Inboard side of the small belt wheel at the tip of a robot's track arm. It joins rim to hub and keeps the belt on. Distances are inboard from the rim's end face.

- Rim: 200 mm outside, 168 mm bore, six M5 threads on a 179 mm circle. It has no other centring. Open holes in its end, 86 to 97 mm from the axis, must be shut against dirt.
- Hub: a 48 mm spigot that ends at 9 mm, and a flange face at 5 mm with three M5 threads on a 62 mm circle.
- Belt: 45 mm wide on a 46 mm rim. Its outside runs 12 mm above the rim and must meet the ground first.
- The arm's plate is at 13 mm; nothing, screw heads included, may touch it.
- Side thrust: up to 750 N.
- Mud and water. 120 a year.

The part has to centre the rim, reach a hub face 5 mm further in, and guide the belt, so I turn it as one shallow dish from 6061-T6.

The outer flange is 5 mm thick and 208 mm across. It stands 4 mm above the rim to guide the belt and stays 8 mm clear of the ground. It also covers the rim's open holes. A spigot of 167.92 mm, 4 mm long, centres the rim, so the six screws only clamp.

Inside, the web is 4 mm thick and lies from 5 to 9 mm inboard, flat against the hub's flange. Its 48 mm bore sits on the hub's spigot. M5 button heads add 2.75 mm, which leaves 1.25 mm to the arm's plate.

Both centring diameters run true to each other because the lathe cuts them; the screw holes are drilled in a jig.

CAD program (build123d, mm):

```python
"""Inner tip disc. z runs outboard along the axle, and the rim's end face is at z = 129."""

import math
from build123d import *

PLAY = 0.04  # the rim's spigot is twice this much under its bore
LEAD_IN = 0.5
CLEAR = {2.5: 2.9, 3: 3.4, 4: 4.5, 5: 5.5, 6: 6.6, 8: 9, 10: 11}


def polar(radius, angle):
    return radius * math.cos(math.radians(angle)), radius * math.sin(math.radians(angle))


def ring(radius, count, start=0):
    return [polar(radius, start + 360 * k / count) for k in range(count)]


TIP_R = 100
DISC_T = 5
GUIDE = 4
DISC_X = 124
RIM_X = DISC_X + DISC_T
TIP_BORE = 168
RIM_SPIGOT = 4
TIP_SCREWS = ring(89.5, 6)
TIP_HUB_SCREWS = ring(31, 3)
TIP_PILOT = 48
C = LEAD_IN
DISH_D, DISH_X = 166, DISC_X - 4  # the raised middle of a tip wheel's inner side
TIP_DISH = [(DISH_D, DISH_X, 1), (DISH_D, DISC_X), (2 * (TIP_R + GUIDE), DISC_X, C), (2 * (TIP_R + GUIDE), RIM_X, C), (TIP_BORE - 2 * PLAY, RIM_X),
            (TIP_BORE - 2 * PLAY, RIM_X + RIM_SPIGOT, C), (DISH_D - 6, RIM_X + RIM_SPIGOT, C), (DISH_D - 6, DISC_X), (TIP_PILOT, DISC_X, C), (TIP_PILOT, DISH_X, C)]
FLIP = Rot(180, 0, 0)
TOP = (Align.CENTER, Align.CENTER, Align.MAX)


def down(points, z=0):
    return [Pos(x, y, z) * FLIP for x, y in points]


def chamfered(outline):
    """The corners of a turned outline as (radius, z), with its chamfers cut."""
    corners, points = [Vector(p[0] / 2, p[1]) for p in outline], []
    for k, p in enumerate(outline):
        here = corners[k]
        sides = (corners[k - 1], corners[(k + 1) % len(corners)])
        points += [here + (other - here).normalized() * p[2] for other in sides] if len(p) > 2 else [here]
    return [(p.X, p.Y) for p in points]


def section(outline):
    return Face(Wire.make_polygon([(r, 0, z) for r, z in chamfered(outline)]))


def bore(mouths, d, depth, lead_in=0):
    with Locations(*mouths):
        Cylinder(d / 2, depth, align=TOP, mode=Mode.SUBTRACT)
        if lead_in:
            Cone(d / 2, d / 2 + lead_in, lead_in, align=TOP, mode=Mode.SUBTRACT)


def clear(mouths, m, depth):
    bore(mouths, CLEAR[m], depth)


with BuildPart() as side:
    revolve(section(TIP_DISH))
    clear(down(TIP_SCREWS, DISC_X), 5, DISC_T)
    clear(down(TIP_HUB_SCREWS, DISH_X), 5, DISC_X - DISH_X)

result = side.part
```
